Floor of a humanoid's trunk. Datum: its top face on the centre line; x to the robot's left, y to the back.

- Stands on a waist block of 68 x 62, held by four M5 screws from above at x ±27, y ±24. Cables rise through the middle.
- Carries four upright plates, 5 thick, with M3 threads in their lower edges: side plates at x ±79.5 (y -11, 0, 11); front and rear plates at y ±32.5 (x ±41, ±50).
- An inertial sensor is screwed on at x -64 and -32, y -52 (M3). A 28 mm speaker at x 50, y -51 sounds downward.
- The trunk's shell ends just above it, with this outline: x ±87 at the widest, y -73 to 43, with its front corners cut back; behind y 14 it narrows, to x ±75 at y 43. Between x ±45 its front is sunk 0.9, and ahead of y -25 its flanks step in 0.6.
- Moving hip covers pass close below, so nothing may hang under it. The block's top is 5 below the datum.
- Load: 60 N m of pitching between waist and uprights.
- 1,000 a year.

Everything in the trunk stands on this piece, so it needs one flat top and accurate holes. I mill it from 6061, 5 mm thick, in two set-ups.

The fourteen M3 screws of the uprights come from below. Their counterbores are 3 deep, as high as the heads, so these end flush with the underside and the hip covers pass. That leaves 2 mm under each head.

The outline follows the shell 1 mm inside its skin and stops at y 42. It leaves out the shell's sunk front and stepped flanks, so there it lies only 0.1 and 0.4 mm inside. A 40 x 48 window lets the cables through.

Between the bolted lines the plate carries little, so three pockets take it down to 2.5 mm: one on each side of the waist and one at the front. The metal stays full under the uprights, the waist screws and the sensor, whose two threads go right through. Seven 4.5 mm holes let the speaker sound downward.

The part in CadQuery (millimetres):

```python
"""Belly plate, drawn at its height in the trunk: the brief's datum, its top face, lies at z = 73."""

import math
import cadquery as cq

SHOULDER_AT = (77, 0, 261.5)
CLEARANCE = {2: 2.3, 3: 3.4, 4: 4.5, 5: 5.5}
COUNTERBORE = {2: 4.4, 3: 6.2, 4: 7.6, 5: 9.2}
DRAFT = 0.8  # degrees: on moulded pieces
SLOPE = math.tan(math.radians(DRAFT))


def grid(us, vs):
    return [(u, v) for u in us for v in vs]


def both(size):
    return -size, size


BELLY = 68
FLOOR = 73
PLATE = 5
CROSS_Y = 30
SIDE_X = SHOULDER_AT[0]
CROSS_MID = CROSS_Y + PLATE / 2
WAIST_SCREWS = grid(both(27), both(24))
SIDE_BASE_SCREWS = grid(both(SIDE_X + PLATE / 2), (-11, 0, 11))
CROSS_BASE_SCREWS = grid((-50, -41, 41, 50), both(CROSS_MID))
IMU_AT = (-48, -52)
IMU_SCREWS = [(IMU_AT[0] + x, IMU_AT[1]) for x in both(16)]
SPEAKER_AT = (50, -51)
WIDTH, FRONT, CORNER = 87, -73, 20  # the trunk shell's section at the plate
WALL = 1
BACK = 42
BREAST_X = 47


def panel(u0, u1, v0, v1, radius, bottom):
    """A round-cornered block between two pairs of limits, from bottom up to the top face."""
    return (
        cq.Workplane("XY", origin=((u0 + u1) / 2, (v0 + v1) / 2, bottom))
        .rect(u1 - u0, v1 - v0)
        .extrude(FLOOR - bottom)
        .edges("|Z")
        .fillet(radius)
    )


# The trunk shell's section, drawn inside its skin by WALL and ended at BACK
w, f = WIDTH - WALL, FRONT + WALL
flank_y = f + WIDTH / 10
right = [
    (BREAST_X + 2, f),
    (w - (14 - FRONT) * SLOPE, flank_y),
    (w, 14),
    (w - 0.42 * (BACK - 14), BACK),
]
plate = (
    cq.Workplane("XY", origin=(0, 0, BELLY))
    .polyline(right + [(-x, y) for x, y in reversed(right)])
    .close()
    .extrude(PLATE)
)
for corner_y, radius in ((f, 10), (flank_y, CORNER - WALL), (14, 30)):
    plate = (
        plate.edges("|Z")
        .filter(lambda e: abs(e.Center().y - corner_y) < 0.01)
        .fillet(radius)
    )

plate = plate.cut(panel(-20, 20, -26, 22, 7, BELLY))  # cable way
for limits in ((-72, -38, -26, 26), (38, 72, -26, 26), (-24, 30, -66, -40)):
    plate = plate.cut(panel(*limits, 7, BELLY + 2.5))

# sound holes
plate = (
    plate.faces(">Z").workplane(origin=(*SPEAKER_AT, FLOOR))
    .polarArray(7, 0, 360, 6)
    .hole(4.5)
)
plate = plate.faces(">Z").workplane(origin=(0, 0, FLOOR)).pushPoints([SPEAKER_AT]).hole(4.5)

plate = plate.faces(">Z").workplane(origin=(0, 0, FLOOR)).pushPoints(WAIST_SCREWS).hole(CLEARANCE[5])
plate = (
    plate.faces("<Z").workplane(origin=(0, 0, BELLY))
    .pushPoints(SIDE_BASE_SCREWS + CROSS_BASE_SCREWS)
    .cboreHole(CLEARANCE[3], COUNTERBORE[3], 3)
)
plate = plate.faces(">Z").workplane(origin=(0, 0, FLOOR)).pushPoints(IMU_SCREWS).hole(3)

result = plate
```
